Air blows wire offcuts into a small scrap box that rides on a moving tool. This piece closes the box's open back, carries it and lets the air out without the scrap; 200 a year.

Datum: middle of the plane where the box's rim seats; x across, z up, y toward the box. The box is 56 x 67 outside. Its opening is 44 x 55 with 10 mm corners. It has one hole for M3 in the middle of its -x wall and one in the middle of its bottom wall, both at y 6. The box comes off to be emptied, and loose scrap must leave with it.

Behind, a post's face at y -32 has M3 threads at (x -12, z -17.5) and (-2, -17.5). Two foam pads, each 37 x 48 x 18 with 8 mm corners, do the filtering. Air arrives through a 10 mm bore. The load is only the box's weight, shaken.

The block is a deep cup for the foam, milled from 6061-T6. A tongue 11 mm long enters the box's opening with 0.15 mm of play all round, locates it and takes its two screws. The tongue's wall is 4.35 mm, enough thread for M3.

The foam's room is 35 x 46 mm, so the pads are squeezed by 2 mm each way and hold themselves. They end level with the tongue's tip. That leaves no pocket for scrap in the block, so it all leaves with the box.

Air goes out at one side through a vent 12 x 40 mm, about six times the area of the 10 mm inlet, so it leaves slowly. The vent begins 21 mm behind the foam's face, so the air must cross the whole front pad first.

The outside matches the box at 56 x 67 mm. A 5 mm floor carries the two screws to the post, which are reached before the foam goes in. The vent takes a milling set-up of its own.

The part in build123d (millimetres):

```python
"""Filter block."""

from functools import cache
from build123d import *

LEFT = (-1, 0, 0)
FRONT = (0, -1, 0)
DOWN = (0, 0, -1)
HANGING = (Align.CENTER, Align.CENTER, Align.MAX)
CUT = Mode.SUBTRACT
CLEAR = {3: 3.4, 4: 4.5, 5: 5.5, 6: 6.6, 8: 9}  # ISO 273, medium
BOX_S = 42
BOX_N = 58.5
BOX_W = 56
BOX_H = 67
BOX_F = 68
BOX_ROOM = (44, 55, 10)
BOX_SCREW_F = 74
FILTER_F, FILTER_FLOOR, FILTER_TONGUE, FILTER_PLAY, FILTER_ROOM, FILTER_VENT = 36, 5, 11, 0.15, (35, 46, 7), (40, 12, 52)
FILTER_SCREWS = [(30, 41), (40, 41)]


def on(face, *points):
    """Places on a face that looks the given way."""
    return [Location(Plane(point, z_dir=face)) for point in points]


def about(size, middle=0):
    return middle - size / 2, middle + size / 2


def across_y(y):
    """The x-z sketch plane at y; it extrudes toward -y."""
    return Plane.XZ.offset(-y)


def block(x, y, z, mode=Mode.ADD):
    with Locations((sum(x) / 2, sum(y) / 2, sum(z) / 2)):
        Box(abs(x[1] - x[0]), abs(y[1] - y[0]), abs(z[1] - z[0]), mode=mode)


def drilled(places, d, depth):
    with Locations(*places):
        Cylinder(d / 2, depth, align=HANGING, mode=CUT)


BOX_SCREWS = on(LEFT, (-BOX_W / 2, BOX_SCREW_F - BOX_F, 0)) + on(DOWN, (0, BOX_SCREW_F - BOX_F, -BOX_H / 2))


@cache
def make_filter_block():
    """The air leaves through the foam in it. Origin: middle of the face that the scrap box seats on."""
    back, (width, height, r) = FILTER_F - BOX_F, BOX_ROOM
    with BuildPart() as piece:
        block(about(BOX_W), (back, 0), about(BOX_H))
        with BuildSketch(across_y(FILTER_TONGUE)):
            RectangleRounded(width - 2 * FILTER_PLAY, height - 2 * FILTER_PLAY, r - FILTER_PLAY)
        extrude(amount=FILTER_TONGUE)
        with BuildSketch(across_y(FILTER_TONGUE)):
            RectangleRounded(*FILTER_ROOM)
        extrude(amount=FILTER_TONGUE - back - FILTER_FLOOR, mode=CUT)
        with BuildSketch(Plane.YZ.offset(BOX_W / 2)):
            with Locations((FILTER_VENT[2] - BOX_F, 0)):
                RectangleRounded(FILTER_VENT[1], FILTER_VENT[0], 3.5)
        extrude(amount=-BOX_W / 4, mode=CUT)
        drilled(on(FRONT, *[(s - BOX_S, back, n - BOX_N) for s, n in FILTER_SCREWS]), CLEAR[3], FILTER_FLOOR)
        drilled(BOX_SCREWS, 3, BOX_W / 4)
    return piece.part


result = make_filter_block()
```
